An ultrasonic ranger, 45 mm wide, stands upright at the front of a small robot and needs a base that brings its four signals to a plug which can't be put in the wrong way round. Taking the middle of the ranger's row of four 0.64 mm square pins at 2.54 mm pitch as datum, x forward, a stay that holds the ranger is drawn down by 2 mm screws at (-3.5, ±8.5) and located by 2 mm pegs at (-9, ±8.5), and a hard spacer below is open for soldered pins from x = -7.5 to 5.2 and y = -5 to 5. Counted from -y, the ranger's pins carry supply, trigger, echo and ground, and the cable's ways ground, supply, echo and trigger. The cable comes from behind, knocks on the ranger go through the stay and not the pins, and 2,000 are needed a year.

The job is electrical first, so the base is a circuit board: etched FR4, 1.6 mm thick. It is as wide as the ranger, 45 mm, and 22 mm deep, with 2.5 mm corners.

The ranger's pins measure 0.9 mm across their corners and get 1 mm holes. The keyed cable socket has four pins at 2 mm pitch in 0.8 mm holes. I place its row 5.5 mm behind the ranger's, which keeps the tracks short and both rows over the spacer's opening. Its mouth faces the cable. The two rows carry the signals in different orders, so the tracks must join them signal by signal and not straight across, which would put ground on the ranger's supply pin. Tracks on both faces let them cross; the program draws only the outline and the holes.

The stay's screws pass through 2.3 mm holes with play. Its pegs fit 2.1 mm holes, so they and not the screws set the ranger's aim while it is soldered. Sideways the ranger's own pins place it, in their 1 mm holes. A knock from the side therefore still goes through the pins, which misses the brief: the stay must get a cheek close against each end of the ranger. The board needs no change for that. The stay and the spacer clamp the board between them, and it needs no screws of its own. Two spare 1 mm holes lie 24 mm apart.

CAD program (build123d, mm):

```python
"""Adapter board. The origin lies in the middle of its underside, 2.5 mm behind the middle of the ranger's row of pins; x points forward."""

from build123d import *

CUT = Mode.SUBTRACT
M2_HOLE = 2.3
PEG_HOLE = 2.1
BOARD_T = 1.6
PITCH = 2.54
PIN_HOLE = 1
PH_PITCH = 2
PH_HOLE = 0.8
RANGER_T = 1.2
RANGER_X = 44
RANGER_PIN_X = -5
ADAPTER_L, ADAPTER_W, ADAPTER_R, ADAPTER_X = 22, 45, 2.5, 36.5
ADAPTER_SPARE_X, ADAPTER_SPARE_PITCH = -2, 24
ADAPTER_SOCKET_X = -3
STAY_Y = 8.5
STAY_BOSS_X = -7.3
STAY_PEG_X = -12.8
STAY_X = RANGER_X - RANGER_T


def row(count, pitch):
    """Places of a row, about its middle."""
    return [(k - (count - 1) / 2) * pitch for k in range(count)]


def moved(at, places):
    return [(at[0] + x, at[1] + y) for x, y in places]


STAY_SCREWS, STAY_PEGS = ([(STAY_X + x, y) for y in row(2, 2 * STAY_Y)] for x in (STAY_BOSS_X, STAY_PEG_X))
ADAPTER_RANGER_PINS = [(RANGER_X + RANGER_PIN_X - ADAPTER_X, y) for y in row(4, PITCH)]
ADAPTER_SPARE_HOLES = [(ADAPTER_SPARE_X, y) for y in row(2, ADAPTER_SPARE_PITCH)]
ADAPTER_HOLES = [(M2_HOLE, moved((-ADAPTER_X, 0), STAY_SCREWS)), (PEG_HOLE, moved((-ADAPTER_X, 0), STAY_PEGS))]
ADAPTER_SOCKET_PINS = [(ADAPTER_SOCKET_X, y) for y in row(4, PH_PITCH)]

with BuildPart() as board:
    with BuildSketch():
        RectangleRounded(ADAPTER_L, ADAPTER_W, ADAPTER_R)
        for d, places in ((PIN_HOLE, ADAPTER_RANGER_PINS + ADAPTER_SPARE_HOLES), (PH_HOLE, ADAPTER_SOCKET_PINS), *ADAPTER_HOLES):
            with Locations(*places):
                Circle(d / 2, mode=CUT)
    extrude(amount=BOARD_T)

result = board.part
```
